An outdoor distribution transformer needs a plate for its rating data, on its low-voltage side where a person standing beside it can read it. The lettering is a separate job; this one is the plate that takes it.

- It lies on a flat, painted steel carrier, 178 mm wide and 126 mm high with 3 mm corner radii, which backs it all over.
- The carrier has four M4 threads, 144 mm apart across and 110 mm apart in height, centred on it. The screw heads are 8 mm across.
- No load but its own weight and wind.
- Rain and sun for the transformer's life, with no upkeep.
- 300 a year.

The plate must stay legible in rain without upkeep, so it is brass, which doesn't rust and needs no paint that could peel off with the data.

The carrier supports it over its whole area, so 0.76 mm sheet is stiff enough. It covers the carrier fully, 178 x 126 mm with the same 3 mm corners, which gives the most room for lettering and leaves no step at the edge.

Four 4.5 mm holes on 144 x 110 mm leave 0.25 mm round each M4 screw for scatter in the tapped holes. Their centres lie 8 mm from the long edges, so an 8 mm screw head stays 4 mm inside the plate. Outline and holes are cut by laser in one setting, which needs no tool at 300 a year.

CAD program (build123d, mm):

```python
"""Rating plate."""

from build123d import *

CLEAR = {4: 4.5, 6: 6.6, 8: 9, 10: 11, 12: 14, 16: 18, 20: 22}
TAG_W = 178
TAG_H = 126
TAG_T = 0.76
TAG_EDGE = 8
TAG_R = 3
TAG_SCREWS = 144
thick = TAG_T
hole = CLEAR[4]

with BuildPart() as plate:
    with BuildSketch():
        RectangleRounded(TAG_W, TAG_H, TAG_R)
        with GridLocations(TAG_SCREWS, TAG_H - 2 * TAG_EDGE, 2, 2):
            Circle(hole / 2, mode=Mode.SUBTRACT)
    extrude(amount=thick)

result = plate.part
```
